Nine loose balls in a greased bearing have to be kept evenly spaced. The part that does it goes in last, from one side only, when balls and rings are already together.

- Balls: 9.525 mm, on a 46 mm circle, 40 degrees apart.
- Room: between the inner ring at 40.3 mm diameter and the outer ring at 52 mm, and within 6.2 mm of the balls' middle plane on each side, where the seals begin.
- It must hold itself on the balls and touch neither ring nor seal.
- It circles at about 0.4 of the shaft's speed, so up to 1,200 rpm. It carries no bearing load.
- Lithium grease, -20 to 90 °C.
- 30,000 a year.

Access from one side rules out two halves riveted round the balls. A one-piece snap cage does it, and it needs a material that springs: PA6-GF30, injection moulded.

A ring on one side carries nine open cups. Each cup is a 9.7 mm sphere, which gives the ball 0.09 mm of play all round. Its horns reach 1.5 mm past the ball's middle, where the opening is 0.15 mm a side narrower than the ball. That catches the ball, yet is shallow enough for the horns to spring off the mould's pins.

The cage is 3 mm thick radially and stays over 1.2 mm from both rings, so it rides on the balls. Between cups the back is 1.5 mm thick. It ends 5.7 mm from the middle plane, 0.5 mm inside the limit. The sides taper by 1 degree for release.

The model, in build123d:

```python
"""Cage. A back ring with a cup for each ball; the horns of a cup spring over the ball."""

from math import radians, tan
from build123d import *

BALLS = 9
PITCH_D = 46
BALL_STEP = 360 / BALLS
SHOULDER_D = 52
CAGE_T, CAGE_BACK_Z, CAGE_BACK_T, CAGE_DRAFT = 3, 5.7, 1.5, 1
CUP_D, CUP_W, CUP_TAPER, CUP_ROOT_R = 9.7, 12.5, 5, 0.6
HORN_Z = -1.5  # past the middle of the balls, as far as will strip off the pocket pins
ON_SOLE = (Align.CENTER, Align.MIN)

height, span = CAGE_BACK_Z - HORN_Z, SHOULDER_D * tan(radians(BALL_STEP / 2))
with BuildPart() as cup:
    with BuildSketch(Plane.YZ.offset(PITCH_D / 2)) as outline:
        with Locations(Location((0, CAGE_BACK_Z), 180)):
            Trapezoid(CUP_W, height, 90 - CUP_TAPER, align=ON_SOLE)
            Rectangle(span, CAGE_BACK_T, align=ON_SOLE)
        fillet(outline.vertices().group_by(Axis.Y)[1].sort_by(Axis.X)[1:3], CUP_ROOT_R)
    extrude(amount=CAGE_T, both=True)
with BuildPart() as cage:
    with PolarLocations(0, BALLS):
        add(cup)
    with BuildSketch(Plane.XZ):
        with Locations(Location((PITCH_D / 2, CAGE_BACK_Z), 180)):
            Trapezoid(CAGE_T, height, 90 - CAGE_DRAFT, align=ON_SOLE)
    revolve(axis=Axis.Z, mode=Mode.INTERSECT)
    with PolarLocations(PITCH_D / 2, BALLS):
        Sphere(CUP_D / 2, mode=Mode.SUBTRACT)

result = cage.part
```
